Seal the lid of a hydraulic unit's oil tank against splashes and oil mist. The tank breathes, so there is no pressure, and the oil surface is 39 mm below the joint, at up to 65 °C.

Sizes are from the tank's centre. The opening is 330 mm wide and 444 mm long. The rim is flat out to 184 mm at the sides and 250 mm at the ends, but it is a welded rim with seams across it. The lid's underside is flat only to 180 mm at the sides, where its bends begin.

Six M8 screws hold the lid, at 0 and 130 mm either side of the centreline, 234.5 mm towards each end. There are none along the sides. Each screw passes through a steel washer 15 mm across and 2 mm thick, which sets the gap between rim and lid.

400 units a year, one each.

The long sides have no screws over the 469 mm between the two rows, so the seal must close with very little force and follow a welded rim. Solid rubber would lift the lid between the screws. I use closed-cell nitrile foam, which resists oil and does not soak it up.

It is 3 mm thick, and the 2 mm washers stop the lid when the foam is squeezed by a third. The screws can then be tightened fully without crushing it.

The outline is 360 × 498 mm, ending where the lid's flat ends at the sides and 1 mm inside the tank at the ends. The inside follows the 330 × 444 mm opening. This gives bands 15 mm wide along the sides and 27 mm at the ends, where the screws are. The 15.5 mm holes fit round the washers and leave at least 4.7 mm of foam beside them.

A steel-rule die cuts it from sheet in one piece, with no corner joints, and is cheap enough for 400 a year.

The part in CadQuery (millimetres):

```python
"""Gasket."""

import cadquery as cq

TANK_W = 380
TANK_D = 500
WALL = 3
FLANGE = 25
BAR_L = TANK_W - 2 * FLANGE
BAR_Y = TANK_D / 2 - WALL - FLANGE / 2
LID_SCREW_XS = (-130, 0, 130)
GASKET_T = 3
GASKET_R = 3
GASKET_HOLE = 15.5
GASKET_OUT, GASKET_IN = (TANK_W - 20, TANK_D - 2), (BAR_L, 2 * BAR_Y - FLANGE)
LID_SCREWS = [(x, s * BAR_Y) for s in (-1, 1) for x in LID_SCREW_XS]

opening = cq.Workplane("XY").rect(*GASKET_IN).extrude(GASKET_T).edges("|Z").fillet(GASKET_R)
screw_holes = cq.Workplane("XY").pushPoints(LID_SCREWS).circle(GASKET_HOLE / 2).extrude(GASKET_T)

gasket = (
    cq.Workplane("XY")
    .rect(*GASKET_OUT)
    .extrude(GASKET_T)
    .edges("|Z")
    .fillet(GASKET_R)
    .cut(opening)
    .cut(screw_holes)
)

result = gasket
```
